- Job: lower of two plates joining a drone's four arm roots; it also supports the battery floor and carries the radio antennas, as their ground plane.
- Datum: body centre in the arm plane, X to the nose. Upper face at z −20.
- M4 pillars stand on it on the 45° diagonals at radii 126 and 138, and at (±128, 0) and (0, ±79).
- Each arm puts about 380 N into its plane at full thrust.
- An electronics tray, 220 × 110 mm with 24 mm corners, must pass through after the plate is fixed.
- M3 standoffs from below at (±96, ±62) meet the battery floor's screws; the battery adds up to 73 N downwards.
- Four antennas with M6 studs at (±127, ±45), receiving at the nose and sending at the tail.
- Arm looms, 8 mm thick, rise past its sides at (±12, ±97).
- Shell's inside half width here: 114, 105, 86 at x 50, 110, 165.
- 500 a year.

As the arms' forces act in its plane, a flat ring of 1.52 mm 6061-T6 does the work, cut by laser in one operation.

The opening is 228 × 118 mm with 30 mm corners, which gives the tray 4 mm on every side and about 3 mm at the corners. The rounded corners also leave metal round the standoff holes, about 3.4 mm between hole and opening.

The sides have a waist. They reach y ±107 near the arm roots, where the pillars bring in the load, and draw in to ±88 at the middle. The looms' inner edge lies at 93 mm, so they pass with 5 mm to spare and need no holes or grommets.

The antenna holes, 6.4 mm, sit towards the ends. The receiving pair at the nose is then 254 mm from the sending pair at the tail.

The part in FreeCAD (millimetres):

```python
"""Lower frame. Z 0 here is its underside, which lies at z -21.52 from the body's datum."""

import math
import FreeCAD as App
import Part
from FreeCAD import Vector

ARMS = {"front right": -45, "front left": 45, "rear left": 135, "rear right": -135}
M3_CLEAR = 3.4
M4_CLEAR = 4.3
M6_CLEAR = 6.4
FRAME_T = 1.52
FRAME_CORNER_R = 8
LOWER_CORNERS = [(140, 60), (108, 100), (97, 107), (44, 98), (26, 88)]  # the arms' looms pass its waist
LOWER_OPENING = (228, 118, 30)
PILLAR_R = (126, 138)
PILLAR_X = 128
PILLAR_Y = 79
ANTENNA_X = 127
ANTENNA_Y = 45
POST_X = 96
POST_Y = 62


def sin(degrees):
    return math.sin(math.radians(degrees))


def cos(degrees):
    return math.cos(math.radians(degrees))


def polar(radius, degrees):
    return radius * cos(degrees), radius * sin(degrees)


def corners(x, y):
    return [(x, y), (-x, y), (-x, -y), (x, -y)]


POSTS = corners(POST_X, POST_Y)
SLEEVE_PILLARS = [polar(radius, heading) for heading in ARMS.values() for radius in PILLAR_R]
PILLARS = [*SLEEVE_PILLARS, (PILLAR_X, 0), (0, PILLAR_Y), (-PILLAR_X, 0), (0, -PILLAR_Y)]
ANTENNAS = corners(ANTENNA_X, ANTENNA_Y)


def all_round(quarter):
    """The corners of an outline that is symmetric about X and Y."""
    return [(sx * x, sy * y) for sx, sy in corners(1, 1) for x, y in quarter[::sx * sy]]


def rounded_plate(outline, radius):
    """A plate of the frame's thickness, with every corner of its outline rounded."""
    points = [Vector(x, y, 0) for x, y in outline]
    arcs = []
    for i, corner in enumerate(points):
        back = (points[i - 1] - corner).normalize()
        ahead = (points[(i + 1) % len(points)] - corner).normalize()
        half = back.getAngle(ahead) / 2
        setback = radius / math.tan(half)
        middle = (back + ahead).normalize() * (radius / math.sin(half) - radius)
        arcs.append((corner + back * setback, corner + middle, corner + ahead * setback))

    edges = []
    for i, (start, middle, end) in enumerate(arcs):
        edges.append(Part.Arc(start, middle, end).toShape())
        edges.append(Part.LineSegment(end, arcs[(i + 1) % len(arcs)][0]).toShape())
    return Part.Face(Part.Wire(edges)).extrude(Vector(0, 0, FRAME_T))


def holes(places, diameter):
    return [Part.makeCylinder(diameter / 2, FRAME_T, Vector(x, y, 0)) for x, y in places]


length, width, opening_r = LOWER_OPENING
opening = rounded_plate(corners(length / 2, width / 2), opening_r)

plate = rounded_plate(all_round(LOWER_CORNERS), FRAME_CORNER_R)
plate = plate.cut([
    opening,
    *holes(PILLARS, M4_CLEAR),
    *holes(POSTS, M3_CLEAR),
    *holes(ANTENNAS, M6_CLEAR),
])

result = plate
Part.show(result)
```
